- Fills and stiffens the tip of a pallet truck's fork, and carries a sensor that looks ahead from under it.
- Datum: the foremost point of the fork, distances backward; heights down from the underside of the fork's top plate.
- Top plate: 6.35 mm thick, its front rounded at 44.6 mm radius. It lies on this part.
- Side plates: 7.9 mm thick, end 28.6 back, 83 apart over their outer corners. They spread at 21° each towards the heel and are 15.9 high here.
- Sensor: 20 long, 31 wide, middle 52 back. It hangs on two M3 x 30 screws, 22 apart across the fork, that come down through the top plate. Its lens needs a free view from 17.5 down.
- The truck can drive one tip into a pallet block with 1.9 kN.
- Two per truck, 600 a year.

A tip that hits pallet blocks should be solid, and the sensor wants a flat seat. One piece of 15.9 mm S355 plate, laser cut and welded under the top plate, gives both. Its thickness equals the side plates' height at the tip, so the underside runs on level, and it stays above the lens's view.

The front follows the top plate's 44.6 mm radius. From there the outline steps in round the ends of the side plates, so a push on the tip also bears on them. A tongue then reaches back between them to 66 mm from the tip, narrowing from 68 to 56 mm.

The tongue covers the whole sensor, whose front stays about 40 mm behind the tip, out of reach of the blocks. Two 3.4 mm holes pass its screws. They are drilled, since a laser can't cut holes this narrow cleanly through 15.9 mm plate. Top plate and nose together take 22.2 mm of the 30 mm screws, which leaves nearly 8 mm in the sensor.

CAD program (FreeCAD, mm):

```python
"""Fork nose.

x runs back towards the heel, y to the left of one who looks that way, z up.
The fork's foremost point is at x = -1222, and z = 0 is the underside of its top plate.
"""

import math
import FreeCAD as App
import Part
from FreeCAD import Vector

T8 = 7.94
T16 = 15.88
CLEAR = {3: 3.4, 4: 4.5, 5: 5.5, 6: 6.6, 8: 9, 10: 11}  # clearance holes
SIDES = (-1, 1)  # right, left
FORK_W = 168
TIP_X = -1222
TAPER_X = -1083
TAPER_ANGLE = 21
TAPER_R = 26
TAPER = math.radians(TAPER_ANGLE)
TIP_HALF = FORK_W / 2 - (TAPER_X - TIP_X) * math.tan(TAPER)
NOSE_R = TIP_HALF / math.tan(math.pi / 4 - TAPER / 2)
NOSE_X, NOSE_HALF = TIP_X + NOSE_R * (1 - math.sin(TAPER)), NOSE_R * math.cos(TAPER)  # where the round nose meets the taper
NOSE_BACK, TIP_SENSOR_X, TIP_SENSOR_PITCH = -1156, -1170, 22
HEEL_X = -40
HEEL_BACK = HEEL_X - T16


def mirrored(*half):
    """The corners of an outline that is symmetric about its first axis, from those on one side."""
    return [*half, *[(c[0], -c[1], *c[2:]) for c in reversed(half)]]


def fork_plan(inset=0):
    half = FORK_W / 2 - inset
    return [(HEEL_BACK, half), (TAPER_X + inset * math.tan(TAPER / 2), half, TAPER_R - inset), (NOSE_X + inset * math.sin(TAPER), NOSE_HALF - inset * math.cos(TAPER))]


inner = fork_plan(T8)[-1]
arc = Part.Arc(Vector(NOSE_X, NOSE_HALF, 0), Vector(TIP_X, 0, 0), Vector(NOSE_X, -NOSE_HALF, 0))
outline = Part.makePolygon([Vector(x, y, 0) for x, y in mirrored((NOSE_X, NOSE_HALF), inner, (NOSE_BACK, inner[1] - 6))])
nose = Part.Face(Part.Wire([arc.toShape(), *outline.Edges])).extrude(Vector(0, 0, -T16))
for s in SIDES:
    nose = nose.cut(Part.makeCylinder(CLEAR[3] / 2, T16 + 2, Vector(TIP_SENSOR_X, s * TIP_SENSOR_PITCH / 2, -T16 - 1)))

result = nose
Part.show(result)
```
